- Thumb control of a toy remote; also hides the works below it.
- Datum: the stick's pivot, Z along the lever.
- Lever: 4 mm round, with two flats 3 apart over its last 5.3, ending at Z = 12.5.
- Motion: 25° each way about two crossed axes, both at once if the thumb goes to a corner.
- Shell window: 19.6 square with 8 mm corners. Its inner edge passes 13.0 from the pivot, about 49° off the upright lever at the sides and 53° at the corners.
- Stick mechanism: its upper corners reach 10.3 from the pivot.
- A thumb steers it sideways and may lean on it with 20 N.
- It must not turn on the lever or lift off in play.
- 200,000 a year.

A sphere about the pivot keeps the same gap at every tilt. Its outer radius of 12.5 mm leaves 0.5 mm to the window. With a 1.1 mm wall, the inside clears the mechanism's upper corners by 1.1 mm.

The skirt runs to 80° from the lever. At 25° on one axis its edge is still at 55°, past the window's side. With both axes hard over it comes to about 45°, so a narrow gap shows at one corner; I accept that.

Dome, neck and cap are one ABS moulding, so nothing between them can work loose. The undercut below the cap costs two slides. The cap is 12.6 mm across, dished, with 20 ribs for grip, on a 5.2 mm neck.

The socket follows the lever's flats, which stop it turning. Six crush ribs, biting 0.1 mm a side, hold it on without glue.

The model, in build123d:

```python
"""Stick dome."""

import functools
import math
from build123d import *

RIB_BITE = 0.1  # a side, by which crush ribs grip what is pressed into them
LEVER_D = 4
LEVER_FLATS = 3
LEVER_L = 12.5
LEVER_GRIP = 4.8
DOME_R, CAP_Z, CAP_D, CAP_H, CAP_RIBS = 12.5, 17.1, 12.6, 4.4, 20
DOME_WALL, DOME_SKIRT, NECK_D, SOCKET_D = 1.1, 80, 5.2, 6.2


def polar(radius, angle):
    return radius * math.cos(math.radians(angle)), radius * math.sin(math.radians(angle))


def turned(*points, radii=None):
    """A solid of revolution about Z from its (radius, z) corners; radii rounds the corners with those numbers."""
    with BuildPart() as body:
        with BuildSketch(Plane.XZ) as section:
            Polygon(*points, align=None)
            for corner, radius in (radii or {}).items():
                fillet(section.vertices().sort_by_distance(points[corner])[0], radius)
        revolve(axis=Axis.Z)
    return body.part


def slab(*points, radii=None):
    """The same outline in X and Z, drawn out 4 to each side."""
    with BuildPart() as body:
        with BuildSketch(Plane.XZ) as section:
            Polygon(*points, align=None)
            for corner, radius in (radii or {}).items():
                fillet(section.vertices().sort_by_distance(points[corner])[0], radius)
        extrude(amount=4, both=True)
    return body.part


def crush_rib(mouth, end):
    """A rib along Z, its crest on x = 0 and its root toward +X, with a ramp at the mouth of its bore."""
    crest, root, high, ramp = 0.08, 0.38, 0.4, math.copysign(0.7, end - mouth)
    with BuildPart() as rib:
        with BuildSketch(Plane.XY.offset(mouth)):
            Polygon((0, -crest), (high, -root), (high, root), (0, crest), align=None)
        extrude(amount=end - mouth)
        add(slab((-high, end), (-high, mouth + 2 * ramp), (high, mouth), (high, end)), mode=Mode.INTERSECT)
    return rib.part


def lever_end(grow, low):
    with BuildPart() as end:
        with BuildSketch(Plane.XY.offset(low)):
            Circle(LEVER_D / 2 + grow)
            Rectangle(LEVER_FLATS + 2 * grow, 2 * LEVER_D, mode=Mode.INTERSECT)
        extrude(amount=LEVER_L - low)
    return end.part


def thumb_cap():
    """Dished and ribbed, its rim on z = 0."""
    r = CAP_D / 2
    with BuildPart() as rib:
        with BuildSketch(Plane.XZ):
            with BuildLine():
                Polyline((3.7, CAP_H), (3.5, CAP_H - 0.8), (r - 1, 2), (r - 0.9, 0), (r, 0), (r - 0.05, 1.4))
                RadiusArc((r - 0.05, 1.4), (3.7, CAP_H), -3.2)
            make_face()
        extrude(amount=0.5, both=True)
    with BuildPart() as cap:
        with BuildSketch(Plane.XZ):
            with BuildLine():
                Polyline((0, CAP_H - 0.9), (0, -0.3), (r - 0.3, 0), (r - 0.35, 1.4))
                RadiusArc((r - 0.35, 1.4), (3.3, CAP_H - 0.25), -3)
                TangentArc((0, CAP_H - 0.9), (3.3, CAP_H - 0.25), tangent=(1, 0))
            make_face()
        revolve(axis=Axis.Z)
        with PolarLocations(0, CAP_RIBS):
            add(rib.part)
    return cap.part


@functools.cache
def make_stick_dome():
    """Dome, neck and thumb cap in one, about the stick's pivot; ribs in the socket grip the lever and its two flats."""
    inner, neck, tube, mouth = DOME_R - DOME_WALL, NECK_D / 2, SOCKET_D / 2, LEVER_L - LEVER_GRIP
    rim, shoulder = DOME_R * math.cos(math.radians(DOME_SKIRT)), polar(DOME_R, 66)
    with BuildPart() as socket:
        add(lever_end(0.08, mouth))
        with PolarLocations(LEVER_FLATS / 2 - RIB_BITE, 2), GridLocations(0, 1.6, 1, 2):
            add(crush_rib(mouth + 0.2, LEVER_L), mode=Mode.SUBTRACT)
        with PolarLocations(LEVER_D / 2 - RIB_BITE, 2, 90):
            add(crush_rib(mouth + 0.2, LEVER_L), mode=Mode.SUBTRACT)
        add(turned((0, mouth), (LEVER_D / 2 + 0.2, mouth), (1.3, mouth + 0.7), (1.3, LEVER_L), (1.2, CAP_Z + 2.2), (0, CAP_Z + 2.2)))
    with BuildPart() as dome:
        with BuildSketch(Plane.XZ):
            with BuildLine():
                RadiusArc(polar(DOME_R, 90 - DOME_SKIRT), shoulder, -DOME_R)
                Bezier(shoulder, (neck + 0.1, DOME_R), (neck, DOME_R + 1.7))
                under = (tube + 0.05, math.sqrt(inner**2 - (tube + 0.05) ** 2))
                Polyline((neck, DOME_R + 1.7), (neck, CAP_Z + 1), (0, CAP_Z + 1), (0, mouth), (tube, mouth), under)
                RadiusArc(under, (math.sqrt(inner**2 - rim**2), rim), inner)
                Line((math.sqrt(inner**2 - rim**2), rim), polar(DOME_R, 90 - DOME_SKIRT))
            make_face()
        revolve(axis=Axis.Z)
        with Locations((0, 0, CAP_Z)):
            add(thumb_cap())
        add(socket.part, mode=Mode.SUBTRACT)
    return dome.part


result = make_stick_dome()
```
